Each leg of a motion platform stands on a universal joint, and this part holds the joint's lower pin above the base. Measure from the joint's centre, with x along the pin. The pad's face lies 77 mm below; it is 160 mm long in x, ends 68 mm from the centre in y, and has M10 threads at x ±60, y ±52 and 8 mm dowel holes at x 0, y ±52. The 30 mm pin spans x ±80 and turns in two needle bearings, 37 mm outside and 22 wide, each behind a 40 × 7 lip seal. A block with its washers fills x ±42, and what hangs on it sweeps a 64 mm radius about the pin. When the leg tilts, its foot passes 35 mm above the pin's axis at x ±80, in a slot 72 mm wide. The leg pushes with up to 11.5 kN, leaning up to 26 degrees in x and 31 in y. The yearly need is 180.

A leaning leg loads this part sideways, so it is one solid piece: C45, milled from a block and blackened. At 180 a year a casting pattern would not pay.

Two ears stand 84 mm apart on a 160 × 136 mm foot. They are bored in line, so the needle bearings share one axis, with a 40 mm seat outside each for the seal. Their tops are rounded to 32 mm, 3 mm under the passing foot, and their 64 mm width fits its slot.

The gap's floor is 65 mm below the pin, 1 mm clear of the sweep. That sinks it 3 mm into the 15 mm foot and leaves 12 mm for the dowels.

Sideways, 11.5 kN × sin 31 × 77 mm makes 456 N m. The far pair of screws, 120 mm from the foot's edge, holds that with 1.9 kN each. Along x, 5 kN on one ear bends its 64 × 38 mm root to about 20 MPa.

The part in CadQuery (millimetres):

```python
"""Base clevis."""

import cadquery as cq

LOW_Z = 147
CLEAR = {4: 4.5, 5: 5.5, 6: 6.6, 8: 9, 10: 11, 12: 13.5}
COUNTERBORE = {4: (8, 4), 8: (14, 8.5), 10: (18, 10.5)}
DOWEL_PRESS = 7.98
PRESS = 0.05  # seats of bearings
LEAD_IN = 0.5
ROOT_R = 10  # between the ears of a fork and its foot


def corners(x, y):
    return [(-x, -y), (x, -y), (x, y), (-x, y)]


BASE_H = 50
PAD_W = 160
PAD_T = 20
PAD_Z = BASE_H + PAD_T
CLEVIS_W, CLEVIS_FOOT, CLEVIS_SINK = 136, 15, 8
CLEVIS_GAP, CLEVIS_EAR_R, CLEVIS_RISE = 84, 32, LOW_Z - PAD_Z
CLEVIS_ROOT = 65
CLEVIS_SCREWS, CLEVIS_DOWELS = corners(60, 52), [(0, -52), (0, 52)]
MAIN_NEEDLE = (30, 37, 22)
MAIN_BORE = MAIN_NEEDLE[1] - PRESS
MAIN_SEAL, SEAL_SEAT = (30, 40, 7), 14
MIDDLE = [(0, 0)]


def ear_profile(radius, reach):
    """An ear round the origin, with straight flanks up to y = reach."""
    return (
        cq.Workplane("YZ")
        .moveTo(-radius, reach)
        .lineTo(-radius, 0)
        .threePointArc((0, radius), (radius, 0))
        .lineTo(radius, reach)
        .close()
    )


foot_top = CLEVIS_FOOT - CLEVIS_RISE
foot = (
    cq.Workplane("XY", origin=(0, 0, -CLEVIS_RISE))
    .rect(PAD_W, CLEVIS_W)
    .extrude(CLEVIS_FOOT)
)

# The room between two ears, well past the pin, down to its rounded root
gap = (
    cq.Workplane("XY")
    .box(CLEVIS_GAP, 2 * CLEVIS_W, 2 * CLEVIS_ROOT)
    .edges("|Y")
    .fillet(ROOT_R)
)

piece = ear_profile(CLEVIS_EAR_R, foot_top).extrude(PAD_W / 2, both=True).union(foot).cut(gap)

for side in (">X", "<X"):
    piece = (
        piece.faces(side)
        .workplane(origin=(0, 0, 0))
        .pushPoints(MIDDLE)
        .cboreHole(MAIN_BORE, MAIN_SEAL[1], SEAL_SEAT)
        .faces(side)
        .edges(cq.selectors.RadiusNthSelector(0))
        .chamfer(LEAD_IN)
    )

piece = (
    piece.copyWorkplane(cq.Workplane("XY", origin=(0, 0, foot_top)))
    .pushPoints(CLEVIS_SCREWS)
    .cboreHole(CLEAR[10], COUNTERBORE[10][0], CLEVIS_SINK)
)

piece = (
    piece.faces("<Z")
    .workplane(origin=(0, 0, 0))
    .pushPoints(CLEVIS_DOWELS)
    .hole(DOWEL_PRESS, CLEVIS_FOOT)
    .faces("<Z")
    .edges(cq.selectors.RadiusNthSelector(0))
    .chamfer(LEAD_IN)
)

result = piece
```
